The housing of a robot's three-jaw gripper is its air cylinder (0.6 MPa) and jaw guide in one; 1,500 are needed a year, and each jaw is loaded radially with 98 N at z = 71. From the mounting face, z = 0, it takes a 34 mm spigot, a 34 × 1.5 circlip at z 2, a 4 mm cap at 3.5, a 32 mm piston stopped at 21, with a skirt 30.8 mm outside and 20 inside that reaches 24.5, a 10 mm rod with a 13.6 mm U-cup at 22, a cam with three arms 12 wide and 13 long at 29, steel jaw flanges 14 × 6 at 30.5 with 8 mm necks at -90, 30 and 150°, and a 27 × 1.5 cover flush at 41, with M2 screws at radius 10.5 midway between jaws. Outside come M4 screws from either end and two 3 mm dowels on a 44 mm circle, two M5 air fittings, and switches for 6.4 mm slots.

The undercut switch slots suit a full-length extrusion in 6061-T6. Turning and milling add the rest, and one solid piece leaves no joint between the bore and the jaw slots.

The outside is 52 mm across, which leaves 1.75 mm beyond the 4.5 mm mounting holes. Between bore and switch slots 4.4 mm remain. A 4 mm wall parts the cylinder from the cam pocket and carries the rod guide.

The jaws' tilt presses on lips 4.5 mm thick above the slots, thinning to 3 under the cover and 2 at the chamfered rim. Hard anodising protects the slots from the steel flanges, so they are cut 0.025 mm wider and higher for the coat. Piston and rod are made smaller to suit it. The coat would also close a 3 mm dowel hole and slot to 2.975 and a 34 mm recess to 33.975, so that the dowels would not enter and the spigot might jam. The hole and slot are therefore cut 3.035 mm wide and the recess 34.025: coated, they leave 3.01 mm for dowels that measure up to 3.008 (m6), and the full 34 mm for the spigot. The screw heads sit in 9 mm deep scallops, open to the side.

The opening port enters a 33 mm relief, where the piston seal does not rub over its edge. The closing port enters the ring-shaped room above the bore. Both ports share one sector, and four switch slots fill the other two.

CAD program (CadQuery, mm):

```python
"""Body."""

import math
import cadquery as cq

M2, M4, M5 = (2, 0.4, 1.6), (4, 0.7, 3.3), (5, 0.8, 4.2)
DRILL_POINT = 140
BREAK, MOUTH = 0.3, 0.2  # broken edges; countersink at a thread's mouth
LEAD_W, LEAD_H = 0.4, 0.8  # lead-in wherever a seal enters; it opens wider than the seal
ANODISE_UM = 25  # on body, piston and cap; half of it grows outward
COAT = ANODISE_UM / 1000  # what the coat takes from a slot or bore, and adds to a land
BODY_D, BODY_H = 52, 41
RIM_H, RIM_ANGLE = 2, 30
RIM_W = RIM_H / math.tan(math.radians(RIM_ANGLE))
JAW_COUNT, FIRST_JAW = 3, -90
JAW_PITCH = 360 / JAW_COUNT
JAW_ANGLES = [FIRST_JAW + k * JAW_PITCH for k in range(JAW_COUNT)]
BOLT_ANGLES = [a + JAW_PITCH / 2 for a in JAW_ANGLES]
BOLT_R, BOLT_HOLE_D = 22, 4.5  # M4 cap screws on PCD 44
SCALLOP_W, SCALLOP_DEPTH = 8, 9
SWITCH_W, SWITCH_MOUTH, SWITCH_CORNER = 6.4, 5.4, 2
SWITCH_FLOOR_R, SWITCH_SPREAD = 20.4, 20.5
SWITCH_LIP_R, SWITCH_LIP_CORNER = 24.8, 0.4  # undercut that keeps the switch in
SWITCH_ANGLES = [a + side * SWITCH_SPREAD for a in BOLT_ANGLES[1:] for side in (-1, 1)]
SLOT_Z, SLOT_W, SLOT_H, SLOT_NECK = 30.5, 14, 6, 8.3  # 14 H9 x 6 H9 with the coat on
BARE_SLOT_W, BARE_SLOT_H = SLOT_W + COAT, SLOT_H + COAT
SLOT_END_R, SLOT_CORNER = 1, 6  # inner end of the T-slot
SLOT_LEAD = 0.5  # lead-in on the flanks and lips at its mouth
FLANK_LEAD_R, LIP_LEAD_R = (math.sqrt(BODY_D**2 - width**2) / 2 - SLOT_LEAD for width in (SLOT_W, SLOT_NECK))
NECK_ROOT = 0.5  # radius at the root of a jaw's neck, and the chamfer on the slot that clears it
PORT_SPREAD = 18
CLOSE_PORT = (BOLT_ANGLES[0] - PORT_SPREAD, 23)
OPEN_PORT = (BOLT_ANGLES[0] + PORT_SPREAD, 8.8)
PORT_FACE_D, PORT_FACE_R = 10, 25
PORT_THREAD, PORT_DRILL, AIRWAY_D = 5, 6.3, 1.5
MOUNT_THREAD, MOUNT_DRILL = 8, 10  # 3 x M4 on PCD 44
PIN_D, PIN_DEPTH, PIN_SLOT_L = 3.01 + COAT, 3, 4  # hole and slot for ISO 2338 3 mm dowels, up to 3.008 in m6; 3.01 with the coat on
PIN_ANGLE = BOLT_ANGLES[0] + 20
RECESS_D, RECESS_DEPTH = 34 + COAT, 2  # centring recess, 34 H9 with the coat on
RING_GROOVE_D, RING_GROOVE_W = 35.7, 1.6  # for a DIN 472 34 x 1.5 ring
GROOVE_LEAD_W, GROOVE_LEAD_H = 0.45, 1.2  # leads the cap's O-ring out of that groove
RING_T = 1.5
BORE_D = 32
ROD_D = 10
CAP_T = 4
CAP_FLOAT = 0.2  # end play of cap and ring, so that the ring always seats
CAP_Z = RECESS_DEPTH + RING_T
STEP_Z = CAP_Z + CAP_T + CAP_FLOAT
RELIEF_D, RELIEF_Z, BORE_LEAD_H = 33, 9.8, 1.3  # the piston seal passes the opening airway here unsqueezed
STEP_BREAK = 0.15  # on the edge of the cap's step, which that seal passes too
FLUTE_D, FLUTE_R = 6, 13.9  # sets that airway's edge back from the relief
BOSS_D, BOSS_Z = 19, 21
MOAT_D, CEILING_Z = 31.8, 25  # ring-shaped room round the boss
THROAT_D, THROAT_H = 11, 1  # lets the air reach the rod seal's lips
ROD_GROOVE_D, ROD_GROOVE_W = 13.6, 2.7  # for a 10 x 13.6 x 2.3 U-cup
ROD_GROOVE_Z = BOSS_Z + THROAT_H
FLOOR_Z, POCKET_PLAY = 29, 0.3  # cam pocket
ARM_W = 12
ARM_R = 13
ARM_ROOT = 3.5
PLATE_D = 27
PLATE_PLAY = 0.2
PLATE_T = 1.5
PLATE_Z = BODY_H - PLATE_T
SCREW_R = 10.5
SCREW_THREAD = 5.3
SCREW_DRILL = 6.3


def polar(radius, angle, z=None):
    x, y = radius * math.cos(math.radians(angle)), radius * math.sin(math.radians(angle))
    return (x, y) if z is None else (x, y, z)


def turned(shape, angle):
    """The shape, turned about z."""
    return shape.rotate((0, 0, 0), (0, 0, 1), angle)


def point_length(d):
    """Length of a drill's point."""
    return d / 2 / math.tan(math.radians(DRILL_POINT / 2))


def half_section(*points):
    """A section to revolve about z, from (radius, z) corners."""
    return cq.Workplane("XZ").polyline(points).close()


def tapped_hole(thread, thread_depth, drill_depth):
    """The room of a blind, countersunk, tapped hole that goes down from z = 0."""
    major, core = thread[0] / 2, thread[2] / 2
    return half_section((0, 0), (major + MOUTH, 0), (major, -MOUTH), (major, -thread_depth), (core, -thread_depth),
                        (core, -drill_depth), (0, -drill_depth - point_length(2 * core))).revolve()


def rear_hole(d, depth):
    """The room of a plain hole that goes up from z = 0, with its edge broken."""
    return half_section((0, 0), (d / 2 + BREAK, 0), (d / 2, BREAK), (d / 2, depth), (0, depth)).revolve()


def three_arms(height, first_angle=0, grown=0):
    """A prism with the cam's outline, or that of its pocket if grown."""
    reach, half = ARM_R - ARM_W / 2, ARM_W / 2 + grown
    arm = (
        cq.Workplane("XY")
        .moveTo(0, -half)
        .lineTo(reach, -half)
        .threePointArc((reach + half, 0), (reach, half))
        .lineTo(0, half)
        .close()
        .extrude(height)
    )
    arms = turned(arm, first_angle)
    for k in range(1, JAW_COUNT):
        arms = arms.union(turned(arm, first_angle + k * JAW_PITCH))
    corners = arms.edges("|Z").sort(lambda e: math.hypot(e.Center().x, e.Center().y))[:JAW_COUNT]
    return corners.fillet(ARM_ROOT - grown)


def switch_groove():
    """The room of a switch groove along x."""
    mouth = cq.Workplane("XY").box(BODY_D / 2, SWITCH_MOUTH, BODY_H, centered=(False, True, False))
    return (
        cq.Workplane("XY")
        .box(SWITCH_LIP_R - SWITCH_FLOOR_R, SWITCH_W, BODY_H, centered=(False, True, False))
        .edges("|Z and <X").fillet(SWITCH_CORNER)
        .edges("|Z and >X").fillet(SWITCH_LIP_CORNER)
        .union(mouth.translate((SWITCH_CORNER, 0, 0)))
        .translate((SWITCH_FLOOR_R, 0, 0))
    )


def t_slot():
    """The room of a T-slot along x, with lead-ins at its mouth."""
    slot = (
        cq.Workplane("XY")
        .box(BODY_D, BARE_SLOT_W, BARE_SLOT_H, centered=(False, True, False))
        .edges("|Z and <X").fillet(SLOT_CORNER)
        .translate((SLOT_END_R, 0, SLOT_Z))
    )
    # Each flank turns outward by 45 degrees
    spread = BARE_SLOT_W / 2 + BARE_SLOT_W
    flare = (
        cq.Workplane("XY", origin=(FLANK_LEAD_R, 0, SLOT_Z))
        .polyline([(0, BARE_SLOT_W / 2), (0, -BARE_SLOT_W / 2), (BARE_SLOT_W, -spread), (BARE_SLOT_W, spread)])
        .close()
        .extrude(BARE_SLOT_H)
    )
    half = SLOT_NECK / 2
    neck = (
        cq.Workplane("YZ", origin=(0, 0, roof))
        .polyline([(-half - NECK_ROOT, 0), (half + NECK_ROOT, 0), (half, NECK_ROOT),
                   (half, BODY_H), (-half, BODY_H), (-half, NECK_ROOT)])
        .close()
        .extrude(BODY_D)
    )
    lip_lead = (
        cq.Workplane("XZ", origin=(LIP_LEAD_R, 0, roof))
        .polyline([(0, 0), (2 * SLOT_LEAD, 0), (2 * SLOT_LEAD, 2 * SLOT_LEAD)])
        .close()
        .extrude(SLOT_W / 2, both=True)
    )
    return slot.union(flare).union(neck).union(lip_lead)


def port_plane(port):
    """The spot face of an air port; its normal points out of the body."""
    angle, z = port
    return cq.Plane(origin=polar(PORT_FACE_R, angle, z), xDir=(0, 0, 1), normal=polar(1, angle, 0))


outer, recess, relief, bore, rod = BODY_D / 2, RECESS_D / 2, RELIEF_D / 2, BORE_D / 2, ROD_D / 2
ring_top, seal_top = RECESS_DEPTH + RING_GROOVE_W, ROD_GROOVE_Z + ROD_GROOVE_W
seat, roof = PLATE_D / 2 + PLATE_PLAY, SLOT_Z + BARE_SLOT_H

# Blank with rim chamfer and broken rear edge
body = half_section((0, 0), (outer - BREAK, 0), (outer, BREAK), (outer, BODY_H - RIM_H),
                    (outer - RIM_W, BODY_H), (0, BODY_H)).revolve()
# Switch grooves
for angle in SWITCH_ANGLES:
    body = body.cut(turned(switch_groove(), angle))
# Centring recess, ring groove, cap seat, relief, bore, seal groove and rod guide
body = body.cut(
    half_section((0, 0), (recess + LEAD_W, 0), (recess, LEAD_H), (recess, RECESS_DEPTH), (RING_GROOVE_D / 2, RECESS_DEPTH),
                 (RING_GROOVE_D / 2, ring_top), (recess + GROOVE_LEAD_W, ring_top), (recess, ring_top + GROOVE_LEAD_H), (recess, STEP_Z),
                 (relief + STEP_BREAK, STEP_Z), (relief, STEP_Z + STEP_BREAK), (relief, RELIEF_Z), (bore, RELIEF_Z + BORE_LEAD_H),
                 (bore, BOSS_Z), (THROAT_D / 2 + BREAK, BOSS_Z), (THROAT_D / 2, BOSS_Z + BREAK), (THROAT_D / 2, ROD_GROOVE_Z),
                 (ROD_GROOVE_D / 2, ROD_GROOVE_Z), (ROD_GROOVE_D / 2, seal_top), (rod, seal_top), (rod, FLOOR_Z - BREAK),
                 (rod + BREAK, FLOOR_Z), (0, FLOOR_Z)).revolve()
)
# Flute into which the opening airway runs
body = body.cut(cq.Workplane("XY").center(*polar(FLUTE_R, OPEN_PORT[0])).circle(FLUTE_D / 2).extrude(RELIEF_Z))
# Room for the piston's skirt round the boss
body = body.cut(
    cq.Workplane("XY", origin=(0, 0, BOSS_Z)).circle(MOAT_D / 2).circle(BOSS_D / 2).extrude(CEILING_Z - BOSS_Z)
)
# Plate recess and cam pocket
body = body.cut(
    half_section((0, PLATE_Z), (seat, PLATE_Z), (seat, BODY_H - BREAK), (seat + BREAK, BODY_H), (0, BODY_H)).revolve()
)
body = body.cut(three_arms(BODY_H - FLOOR_Z, FIRST_JAW, POCKET_PLAY).translate((0, 0, FLOOR_Z)))
recess_floor = body.faces("|Z").filter(lambda f: abs(f.Center().z - PLATE_Z) < 0.01).val()
body = body.newObject(recess_floor.innerWires()[0].Edges()).chamfer(BREAK)
# T-slots, with lead-ins at their mouths
for angle in JAW_ANGLES:
    body = body.cut(turned(t_slot(), angle))
# Mounting holes in their scallops
body = body.cut(
    cq.Workplane("XY", origin=(0, 0, BODY_H))
    .polarArray(BOLT_R + SCALLOP_W, BOLT_ANGLES[0], 360, JAW_COUNT)
    .slot2D(3 * SCALLOP_W, SCALLOP_W)
    .extrude(-SCALLOP_DEPTH)
)
for angle in BOLT_ANGLES:
    body = body.cut(rear_hole(BOLT_HOLE_D, BODY_H).translate(polar(BOLT_R, angle, 0)))
# Threads for the plate screws
for angle in BOLT_ANGLES:
    body = body.cut(tapped_hole(M2, SCREW_THREAD, SCREW_DRILL).translate(polar(SCREW_R, angle, PLATE_Z)))
# Rear threads, dowel hole and dowel slot
for angle in JAW_ANGLES:
    mount = tapped_hole(M4, MOUNT_THREAD, MOUNT_DRILL).rotate((0, 0, 0), (1, 0, 0), 180)
    body = body.cut(mount.translate(polar(BOLT_R, angle, 0)))
body = body.cut(rear_hole(PIN_D, PIN_DEPTH).translate(polar(BOLT_R, PIN_ANGLE, 0)))
body = body.cut(
    cq.Workplane("XY")
    .center(*polar(BOLT_R, PIN_ANGLE + 180))
    .slot2D(PIN_SLOT_L, PIN_D, PIN_ANGLE)
    .extrude(PIN_DEPTH)
)
# Air ports
for port in (CLOSE_PORT, OPEN_PORT):
    plane = port_plane(port)
    body = (
        body.cut(cq.Workplane(plane).circle(PORT_FACE_D / 2).extrude(PORT_FACE_D))
        .cut(cq.Workplane(obj=tapped_hole(M5, PORT_THREAD, PORT_DRILL).val().moved(plane.location)))
        .cut(cq.Workplane(plane).circle(AIRWAY_D / 2).extrude(-(PORT_FACE_R - bore + 1)))
    )

result = body
```
